A French press needs a foot that carries its glass and closes the lower end of its steel sleeve; 200,000 are made a year. Heights are from the table: the glass, 95 ±0.5 mm across with a heel radius of 6 mm, stands at 3.6 mm, and the sleeve, 97.8 mm outside and 0.76 mm thick, stands at 2.6 mm and has three lugs, 8 mm wide, at 60°, 180° and 300° from the handle, which pass down and are folded inward to a radius of 43.8 mm with their upper faces at 1.2 mm. The user presses down with 40 N on top of a 16 N full press, a jerk at the handle lifts the base by the lugs with up to 45 N, hot water and washing-up reach every face, and the handle's lower arm begins at 21 mm.

Both neighbours need a level seat and a common centre, and the lugs need something to grip. I mould it in polypropylene, with a 2 mm floor on a foot ring 7 mm wide that lies right under the sleeve's edge. The glass stands on a ring 80 mm across and 1 mm high. At 56 N the floor between that ring and the foot sees 56 / (2π × 40) × 5.25 / (2² / 6) = 1.8 MPa, and still only a few MPa where the lugs' recesses interrupt the foot.

Twelve ribs, 1.5 mm thick, slope at 55° along the glass's heel and lead the sleeve on with their backs, with 0.1 mm of play to each. The largest glass therefore rests on the ribs, about 0.2 mm higher, which does no harm.

Three slots, 9.5 mm wide, let the lugs through. Recesses below keep the folded steel 0.4 mm off the table and leave 1.4 mm of floor for it to hold. The rim rises to 7.5 mm and hides the sleeve's edge, with 0.8 mm of room round it.

The part in CadQuery (millimetres):

```python
"""Base."""

from math import cos, pi, radians, sin, tan
import cadquery as cq

DRAFT = 1
BASE_D, BASE_H, BASE_BORE, BASE_TAPER = 104.5, 7.5, 99.4, 4
FOOT_H, FOOT_W, FLOOR_Z = 0.6, 7, 2.6  # foot ring and top of the floor
SEAT_D, SEAT_W, SEAT_H = 80, 1.5, 1  # ring that the glass stands on
CRADLE_RIBS, CRADLE_T, CRADLE_TOP, CRADLE_SLOPE = 12, 1.5, 7, 55  # they centre the heel of the glass and the foot of the sleeve
CRADLE_PLAY = 0.1  # to each of them
GLASS_D = 95
HEEL_R = 6
GLASS_Z = FLOOR_Z + SEAT_H
SLEEVE_D = 97.8
SLEEVE_T = 0.76
LUGS, LUG_W, LUG_L, LUG_Z = 3, 8, 6, 1.2  # they pass through the base's floor and are folded under it
SLEEVE_BORE_R = SLEEVE_D / 2 - SLEEVE_T
GIRTH = pi * (SLEEVE_D - SLEEVE_T)


def polar(r, angle, z=0):
    return cq.Vector(r * cos(radians(angle)), r * sin(radians(angle)), z)


def sector(width, *corners):
    """An (r, z) section swept round Z, that wide at the sleeve; its middle lies on +X."""
    span = 360 * width / GIRTH
    part = cq.Workplane("XZ").polyline(corners).close().revolve(span, (0, 0, 0), (0, 1, 0))
    return part.rotate((0, 0, 0), (0, 0, 1), -span / 2)


def cradle_rib():
    """Its slope lies along the heel of the glass; its back leads the sleeve on."""
    heel = cq.Vector(GLASS_D / 2 - HEEL_R, GLASS_Z + HEEL_R, 0) + polar(HEEL_R + CRADLE_PLAY, CRADLE_SLOPE - 90)
    toe, top = [(heel.x + (z - heel.y) / tan(radians(CRADLE_SLOPE)), z) for z in (FLOOR_Z, CRADLE_TOP)]
    back = SLEEVE_BORE_R - CRADLE_PLAY
    foot, crest = CRADLE_T / 2, CRADLE_T / 2 - CRADLE_TOP * tan(radians(DRAFT))
    drafted = (
        cq.Workplane("YZ")
        .polyline([(-foot, FLOOR_Z), (foot, FLOOR_Z), (crest, FLOOR_Z + CRADLE_TOP), (-crest, FLOOR_Z + CRADLE_TOP)])
        .close()
        .extrude(BASE_D)
    )
    return (
        cq.Workplane("XZ")
        .polyline([toe, (back, FLOOR_Z), (back - 0.2, CRADLE_TOP), top])
        .close()
        .extrude(CRADLE_T, both=True)
        .intersect(drafted)
    )


def lug_slot():
    """Slot through the floor, and a recess under it for the folded lug."""
    bore, slot = BASE_BORE / 2, SLEEVE_BORE_R - SLEEVE_T
    return sector(LUG_W + 1.5, (slot - LUG_L + 1, 0), (bore - 0.2, 0), (bore - 0.4, FLOOR_Z + 0.1), (slot, FLOOR_Z + 0.1), (slot, LUG_Z),
                  (slot - LUG_L + 1.3, LUG_Z))


r, bore = BASE_D / 2, BASE_BORE / 2
rim = r - BASE_H * tan(radians(BASE_TAPER))
seat, seat_draft = SEAT_D / 2, SEAT_H / tan(radians(80))
section = (
    cq.Sketch()
    .polygon([
        (0, FOOT_H), (r - FOOT_W - FOOT_H, FOOT_H), (r - FOOT_W, 0), (r, 0),
        (rim, BASE_H), (bore + 0.1, BASE_H), (bore, FLOOR_Z),
        (seat + SEAT_W / 2, FLOOR_Z), (seat + SEAT_W / 2 - seat_draft, FLOOR_Z + SEAT_H),
        (seat - SEAT_W / 2 + seat_draft, FLOOR_Z + SEAT_H), (seat - SEAT_W / 2, FLOOR_Z),
        (0, FLOOR_Z), (0, FOOT_H),
    ])
    .vertices(cq.selectors.NearestToPointSelector((rim, BASE_H, 0))).fillet(1.3).reset()
    .vertices(">X").fillet(0.6).reset()
    .vertices(cq.selectors.NearestToPointSelector((bore, FLOOR_Z, 0))).fillet(0.5).reset()
)
base = cq.Workplane("XZ").placeSketch(section).revolve(360, (0, 0, 0), (0, 1, 0))

rib = cradle_rib()
for i in range(CRADLE_RIBS):
    base = base.union(rib.rotate((0, 0, 0), (0, 0, 1), (i + 0.5) * 360 / CRADLE_RIBS))

lug = lug_slot()
for i in range(LUGS):
    base = base.cut(lug.rotate((0, 0, 0), (0, 0, 1), (i + 0.5) * 360 / LUGS))

result = base
```
